- Ends the right half of a two-part aircraft tail, where a latch pulls both halves together.
- Datum: leading edge on the joint face, in the section's middle plane. Aft, right and up are positive, in mm.
- Skins: symmetric section, inside chord 215, 22 thick at most and 21 at the latch.
- Spar: tube of 14, axis 39 aft; it stops 8 from the face.
- Two steel pins, 5 × 16, at 18 and 122 aft, half in each tail half; they stay in this one.
- Catch plate: base 3.5 below the middle plane, centred 75 aft; two M3 screws 18 from the face, 10 apart. The upper skin is open above it, 28 long and 36 wide.
- Latch pull: 300 N.
- Rain reaches the catch. 80 a year.

The part is rib, spar socket and latch trough at once, within 22 mm of height. I sinter it in PA12, so all three are one piece and the latch's pull goes straight into the spar socket and skins.

The rib is 6 mm thick and, but for the trough and a slot of 36 × 4 mm, fills the section to 18 mm before the trailing edge. Both pins sit in 5.1 mm holes, glued.

The spar's socket is 18 mm outside, with walls just under 2 mm, and runs 22 mm deep behind 8 mm of solid plastic.

The trough matches the skin's opening, 28 × 36, with 2 mm walls and floor. Plastic threads would not last under a latch's lasting pull, so two bosses of 8.5 mm take heat-set inserts. Their holes are 5 mm deep with 1.2 mm below. That ends 9.7 mm under the middle plane. The skin lies at 10.5 in front but only 9.9 at the rear boss's edge, which therefore stands 0.2 mm clear of it. Holes 5.3 mm deep would press that boss 0.1 mm into the skin, and at 5 mm the 4 mm inserts still go in fully.

Without a drain, the trough would hold some 14 ml of rain round the catch. A 3 mm hole therefore runs from its floor straight down through the rib, 3 mm from the joint face and 75 aft. I ask the lower skin's designer for a matching 3 mm hole under it.

The part in FreeCAD (millimetres):

```python
"""Tail end rib right. The rib at the middle of the top, with the spar's socket, the pins' holes and half of the latch pocket. The lever is on the left.

X runs right from the joint face, Y forward and Z up from the section's middle plane. The leading edge lies at y = -1048, and what is aft of it at lower y.
"""

import math
import FreeCAD as App
import Part
from FreeCAD import Vector

UP, DOWN = 1, -1
GLUE = 0.1  # bond line
HEAT_INSERT, INSERT_HOLE_L, BOSS_D = (3, 4, 4), 5, 8.5  # bore, outside, length; deeper holes would press the rear boss on the lower skin
PRINT_WALL = 1.2
POCKET_T = 2
TAIL_SIDE = ((0, 0), (1.25, 1.7), (2.5, 2.3), (5, 3.2), (10, 4.2), (15, 4.75), (20, 5), (27, 5.1), (33, 5), (38, 4.7))
TAIL_TOP_LE = -1048
TAIL_TOP_TE = -1263
TAIL_SPAR_D = 14
TAIL_SPAR_Y = (-1034, -1087)
TAIL_SPAR_ENDS = (8, 8)
TAIL_POCKET_Y, TAIL_POCKET_W, TAIL_POCKET_FLOOR, TAIL_LATCH_X = -1123, 36, -3.5, -6
TAIL_POCKET_L = 28  # to the right
TAIL_DRAIN_D, TAIL_DRAIN_X = 3, 3  # from the pocket's floor down through the rib; the lower skin needs a matching hole
TAIL_PIN_D, TAIL_PIN_L, TAIL_PIN_Y = 5, 16, (-1066, -1170)
LATCH_HOOK = 17
CATCH_SCREWS = ((7, -5), (7, 5))


def slab(x, y, z):
    return Part.makeBox(x[1] - x[0], y[1] - y[0], z[1] - z[0], Vector(x[0], y[0], z[0]))


def rod(d, start, end):
    way = Vector(*end) - Vector(*start)
    return Part.makeCylinder(d / 2, way.Length, Vector(*start), way)


TAIL_FOIL = {UP: TAIL_SIDE, DOWN: tuple((u, -v) for u, v in TAIL_SIDE)}


def flat_slope(foil, way):
    u, v = foil[way][-1]
    return v / (100 - u)


def flat_point(foil, way, ahead, wall):
    """A point of the straight rear flank, so far ahead of the trailing edge and wall outside the mould line."""
    slope = flat_slope(foil, way)
    return Vector(0, ahead, slope * ahead + way * wall * math.hypot(1, slope))


def spline_slopes(points, ends, run):
    """Derivatives at the points of the cubic spline with the given end derivatives and parameters."""
    slopes = [ends[0]] + [Vector(0, 0, 0) for _ in points[2:]] + [ends[1]]
    for _ in range(60):  # each sweep at least halves the error
        for i in range(1, len(points) - 1):
            a, b = run[i] - run[i - 1], run[i + 1] - run[i]
            pull = (points[i] - points[i - 1]) * (3 * b / a) + (points[i + 1] - points[i]) * (3 * a / b)
            slopes[i] = (pull - slopes[i - 1] * b - slopes[i + 1] * a) * (0.5 / (a + b))
    return slopes


def spline(points, ends, run):
    slopes = spline_slopes(points, ends, run)
    poles = [points[0]]
    for i in range(len(points) - 1):
        third = (run[i + 1] - run[i]) / 3
        poles += [points[i] + slopes[i] * third, points[i + 1] - slopes[i + 1] * third]
    poles.append(points[-1])
    curve = Part.BSplineCurve()
    curve.buildFromPolesMultsKnots(poles, [4] + [2] * (len(points) - 2) + [4], run, False, 3)
    return curve.toShape()


def flank(foil, way, chord, wall, ahead):
    """One side of a section: a curve from the nose, then a straight that ends so far ahead of the trailing edge."""
    points = [Vector(0, chord * (1 - u / 100), chord * v / 100) for u, v in foil[way]]
    run = [0.0]
    for a, b in zip(points, points[1:]):
        run.append(run[-1] + (b - a).Length / chord)
    ends = [Vector(0, 0, way) * chord, Vector(0, -1, -flat_slope(foil, way)).normalize() * chord]
    if wall:
        ways = [Vector(t).normalize() for t in spline_slopes(points, ends, run)]
        points = [p + Vector(0, t.z, -t.y) * (way * wall) for p, t in zip(points, ways)]
    return [spline(points, ends, run), Part.makeLine(points[-1], flat_point(foil, way, ahead, wall))]


def rib_face(wall=-GLUE, ahead=18):
    """The room inside the skins at the joint face."""
    chord = TAIL_TOP_LE - TAIL_TOP_TE
    rear = Part.makeLine(flat_point(TAIL_FOIL, UP, ahead, wall), flat_point(TAIL_FOIL, DOWN, ahead, wall))
    upper = flank(TAIL_FOIL, UP, chord, wall, ahead)
    lower = flank(TAIL_FOIL, DOWN, chord, wall, ahead)
    face = Part.Face(Part.Wire(upper + [rear] + lower[::-1]))
    return face.translated(Vector(0, TAIL_TOP_TE, 0))


def slot(length, width, y, depth):
    r, a = width / 2, (length - width) / 2
    edges = [
        Part.makeLine(Vector(0, y - a, -r), Vector(0, y + a, -r)),
        Part.Arc(Vector(0, y + a, -r), Vector(0, y + a + r, 0), Vector(0, y + a, r)).toShape(),
        Part.makeLine(Vector(0, y + a, r), Vector(0, y - a, r)),
        Part.Arc(Vector(0, y - a, r), Vector(0, y - a - r, 0), Vector(0, y - a, -r)).toShape(),
    ]
    return Part.Face(Part.Wire(edges)).extrude(Vector(depth, 0, 0))


long, wide = TAIL_POCKET_L, TAIL_POCKET_W
rib_t = TAIL_PIN_L / 2 - 2
screws = [(TAIL_LATCH_X + LATCH_HOOK + x, y) for x, y in CATCH_SCREWS]

# The full section, cut back to the rib's thickness except at the pocket and the spar's socket
end = rib_face().extrude(Vector(long + POCKET_T, 0, 0))
half = wide / 2 + POCKET_T
pocket_block = slab((0, 80), (TAIL_POCKET_Y - half, TAIL_POCKET_Y + half), (TAIL_POCKET_FLOOR - POCKET_T, 60))
socket_block = rod(TAIL_SPAR_D + 4, (0, TAIL_SPAR_Y[1], 0), (80, TAIL_SPAR_Y[1], 0))
spare = slab((rib_t, 60), (TAIL_TOP_TE - 20, TAIL_TOP_LE + 20), (-40, 40))
end = end.cut(spare.cut(pocket_block).cut(socket_block))
end = end.cut(slot(36, 4, TAIL_TOP_TE + 58, rib_t + 1).fuse(slot(36, 4, TAIL_TOP_TE + 58, -1)).removeSplitter())

end = end.cut(slab((-1, long), (TAIL_POCKET_Y - wide / 2, TAIL_POCKET_Y + wide / 2), (TAIL_POCKET_FLOOR, 20)))
end = end.cut(rod(TAIL_DRAIN_D, (TAIL_DRAIN_X, TAIL_POCKET_Y, 0), (TAIL_DRAIN_X, TAIL_POCKET_Y, -20)))
end = end.cut(rod(TAIL_SPAR_D + 2 * GLUE, (TAIL_SPAR_ENDS[1], TAIL_SPAR_Y[1], 0), (60, TAIL_SPAR_Y[1], 0)))
for y in TAIL_PIN_Y:
    end = end.cut(rod(TAIL_PIN_D + GLUE, (0, y, 0), (12, y, 0)))

tops = [Vector(x, TAIL_POCKET_Y + y, TAIL_POCKET_FLOOR) for x, y in screws]
down = Vector(0, 0, -1)
end = end.multiFuse([Part.makeCylinder(BOSS_D / 2, INSERT_HOLE_L + PRINT_WALL, p, down) for p in tops]).removeSplitter()
for p in tops:
    end = end.cut(Part.makeCylinder(HEAT_INSERT[1] / 2, INSERT_HOLE_L, p, down))

result = end
Part.show(result)
```
